An angle sensor sits above a motor on a robot's shoulder, and has to follow the arm that swings below. Design the link that turns it.

Heights are from the top of the fixed plate under the sensor, positions from the sensor's axis. The sensor's shaft is 4 mm across, points down, and ends at z = 7. The sensor's threaded bush, 10 mm across, ends at z = 15, and the nut on it starts at z = 16. The arm carries a post with its top at z = 0, at (55, 30) from the axis, and a 4 mm dowel in it rises to z = 6. Here x runs out along the arm; on the robot's other arm the post stands at (55, -30). The link turns with the arm through 60° either way and must not rub on the plate. A bracket leg stands 26 mm behind the axis.

The arm bends slightly under load, mostly in the upright plate at its root, 34 mm wide and 8 mm thick, which also carries the post. The gripper presses with up to 12 N, 603 mm from the axis. That must not push the sensor's shaft sideways, yet the angle should be true to 0.05°. Six a year.

The dowel stands √(55² + 30²) = 62.6 mm from the axis. A round hole there would press on the sensor's shaft whenever the arm bent. The lever instead has a slot that lies along the arm. It is 0.03 mm wider than the dowel and 4 mm longer, so the dowel turns the lever but can slide outward and inward. The play is 0.03 / 55, or 0.03°.

A slot that pointed at the axis would miss the 0.05° under load. The arm bends along its own length, and such a slot would lie 28.6° off that line. With 12 N pressing 560 mm beyond the root plate, the plate's lowest 20 mm alone tilts by 12 × 560 × 20 / (69 000 × 34 × 8³ / 12) = 0.0013 rad. The dowel, some 125 mm higher, moves 0.17 mm. Of that, 30 / 62.6, or 0.08 mm, would go across the slot and turn the lever by 0.07°, which makes 0.10° with the play. In a slot along the arm the dowel slides freely as the arm bends, and only the play of 0.03° is left. The other arm's lever differs only in its slot, which is turned 28.6° the other way: three of each hand a year.

The arm is 3 mm thick and 14 mm wide, and runs from z = 2 to 5. That leaves 2 mm over the fixed plate, and the dowel passes right through.

The sensor's shaft ends above the arm, so a hub 12 mm across rises 11 mm from the underside. It takes 6 mm of the shaft and stays 2 mm below the sensor's bush and 3 mm below the nut. Its bore is reamed to 4 mm, and an M3 set screw grips the shaft. Hub and arm are milled from one piece of 6061-T6.

The part in FreeCAD (millimetres):

```python
"""Sensor lever. Reaches over the motor, and turns the shoulder's sensor with the arm. Its slot lies along the arm and rides on the post's dowel, so that the arm can bend without loading or turning the sensor.
z = 0 is the lever's underside, 2 above the fixed plate; X points from the sensor's axis to the dowel."""

import math
import FreeCAD as App
import Part
from FreeCAD import Vector

WING_POST = (55, 30)  # (55, -30) gives the other arm's lever
LEVER_T = 3
UP = Vector(0, 0, 1)
DOWN = Vector(0, 0, -1)
SOUTH = Vector(0, -1, 0)

SLOT_PLAY, SLOT_RUN = 0.03, 4


def slot_prism(run, d, height):
    """A round-ended bar along X, centred on the origin, with its underside at z = 0."""
    x, r = run / 2, d / 2
    wire = Part.Wire([
        Part.LineSegment(Vector(-x, -r, 0), Vector(x, -r, 0)).toShape(),
        Part.Arc(Vector(x, -r, 0), Vector(x + r, 0, 0), Vector(x, r, 0)).toShape(),
        Part.LineSegment(Vector(x, r, 0), Vector(-x, r, 0)).toShape(),
        Part.Arc(Vector(-x, r, 0), Vector(-x - r, 0, 0), Vector(-x, -r, 0)).toShape(),
    ])
    return Part.Face(wire).extrude(UP * height)


def pin_slot(d, depth, at, angle=0):
    """A slot in which a dowel is held sideways, and is free along the angle."""
    slot = slot_prism(SLOT_RUN, d + SLOT_PLAY, depth)
    slot.rotate(Vector(0, 0, 0), UP, angle)
    slot.translate(at + DOWN * depth)
    return slot


LEVER_L = math.hypot(*WING_POST)
SLOT_ANGLE = -math.degrees(math.atan2(WING_POST[1], WING_POST[0]))  # from the lever's X to the arm's own line
SENSOR_SHAFT, LEVER_HUB_H = 4, 11
SENSOR_LEVER_HOLES = [
    Part.makeCylinder(SENSOR_SHAFT / 2, LEVER_HUB_H, Vector(0, 0, LEVER_HUB_H), DOWN),
    pin_slot(4, LEVER_T, Vector(LEVER_L, 0, LEVER_T), SLOT_ANGLE),
    Part.makeCylinder(3 / 2, 4.7, Vector(0, 6, 7), SOUTH),  # M3, into the shaft's bore
]

lever = slot_prism(LEVER_L, 14, LEVER_T).translated(Vector(LEVER_L / 2, 0, 0))
lever = lever.fuse(Part.makeCylinder(12 / 2, LEVER_HUB_H)).removeSplitter()
for hole in SENSOR_LEVER_HOLES:
    lever = lever.cut(hole)

result = lever.removeSplitter()
Part.show(result)
```
